This blade, one of two on a rotor that turns clockwise seen from above, lifts a 68 g toy quadcopter with four rotors. It must give 0.083 N at 8,000 rpm and 0.13 N at 10,000 rpm, and swing freely on a 2.9 mm pin 5 mm from the rotor's axis, between two plates 2.5 mm apart. The next rotor's axis is 88.6 mm away, so nothing may reach past 44 mm from its own. Beginners will fly it into walls and fingers; 400,000 are needed a year.

Walls and fingers decide the material: PP bends where a stiffer plastic would snap, and it is light. The tip lies 36 mm from the pin, so the rotor sweeps 41 mm of radius and stays clear of its neighbour.

The chord falls from about 11.5 mm near the root to 6.5 mm at the tip, and the pitch from 21° to 16°, because the inner part moves slower through the same downwash. The leading edge lies on the clockwise side. Both edges end in a 0.3 mm land, which the plastic can still fill and which is less sharp than a feathered edge.

The eye is 5 mm across with a 3.1 mm bore and 2.25 mm high, which leaves 0.2 mm of play on the pin and 0.25 mm between the plates. At 10,000 rpm a blade of about 0.25 g, its centre of mass 21 mm from the rotor's axis, pulls with about 5.7 N, and the eye's two walls (4.3 mm²) see about 1.3 N/mm².

CAD program (CadQuery, mm):

```python
"""Blade B. The origin lies on the pin's axis at the eye's underside, 5 mm from the rotor's axis; x runs toward the tip, z up."""

import cadquery as cq

PLAY = 0.2
BLADE_PIN_D = 2.9
BLADE_EYE_R = 2.5
BLADE_ROOT_H = 2.25
BLADE_LAND = 0.3  # at both edges
BLADE_SECTION = [(0, 0), (0.06, 0.52), (0.2, 0.92), (0.4, 1), (0.6, 0.95), (0.8, 0.78), (0.92, 0.48), (1, 0)]  # along the chord, and the swell there
BLADE_ROOT_ROWS = [(0.8, 2.2, 1.1, -2.2, 1.1, 0.0, 1.7), (4, 2.6, 1.45, -3.2, 0.3, 0.2, 1.25), (7.2, 3.2, 1.45, -5.2, -1.3, 0.45, 1.1), (10.4, 3.55, 1.4, -7.2, -2.8, 0.6, 1.05)]
BLADE_ROWS = [BLADE_ROOT_ROWS[-1], (19.3, 3.45, 1.4, -6.1, -2.1, 0.55, 1.0), (28.1, 2.95, 1.4, -5.0, -1.15, 0.45, 0.95), (37, 2.2, 1.4, -4.0, -0.35, 0.3, 0.9)]
BLADE_TIP, BLADE_TIP_RAKE, BLADE_TIP_R = 36.0, 0.8, 1.2


def bore(d, mouth, end, lead_in=0.15):
    """A straight hole along z, with a lead-in at its mouth."""
    inward = lead_in if end > mouth else -lead_in
    profile = [(0, mouth), (d / 2 + lead_in, mouth), (d / 2, mouth + inward), (d / 2, end), (0, end)]
    return cq.Workplane("XZ").polyline(profile).close().revolve(360, (0, 0), (0, 1))


def aerofoil(x, lead_y, lead_z, trail_y, trail_z, camber, thickness):
    """A cambered section, which runs out to a thin land at both edges."""
    stations = [(u, BLADE_LAND + swell * (thickness - BLADE_LAND)) for u, swell in BLADE_SECTION]
    upper, lower = ([(lead_y + u * (trail_y - lead_y), lead_z + u * (trail_z - lead_z) + 4 * u * (1 - u) * camber + s * t / 2) for u, t in stations] for s in (1, -1))
    return (
        cq.Workplane("YZ", origin=(x, 0, 0))
        .moveTo(*upper[0])
        .spline(upper[1:], includeCurrent=True)
        .lineTo(*lower[-1])
        .spline(lower[-2::-1], includeCurrent=True)
        .close()
        .val()
    )


def blade():
    _, lead_y, _, trail_y, *_ = BLADE_ROWS[-1]
    tip = [(BLADE_TIP - BLADE_TIP_RAKE - BLADE_TIP_R, trail_y - BLADE_TIP_R), (BLADE_TIP - BLADE_TIP_RAKE, trail_y + BLADE_TIP_R / 2), (BLADE_TIP, lead_y - BLADE_TIP_R / 3), (BLADE_TIP - BLADE_TIP_R, lead_y + BLADE_TIP_R)]
    corner = (-BLADE_TIP, -BLADE_TIP)
    outline = cq.Sketch().polygon([corner, *tip, (-BLADE_TIP, BLADE_TIP), corner]).vertices().fillet(BLADE_TIP_R)

    root, wing = (
        cq.Workplane(obj=cq.Solid.makeLoft([aerofoil(*row) for row in rows]))
        for rows in (BLADE_ROOT_ROWS, BLADE_ROWS)
    )
    eye = cq.Workplane("XY").circle(BLADE_EYE_R).extrude(BLADE_ROOT_H)
    return (
        root.union(wing)
        .intersect(cq.Workplane("XY").placeSketch(outline).extrude(BLADE_TIP, both=True))
        .union(eye)
        .cut(bore(BLADE_PIN_D + PLAY, BLADE_ROOT_H, 0, PLAY))
    )


part = blade()
hand = -1

result = part if hand > 0 else part.mirror("XZ")
```
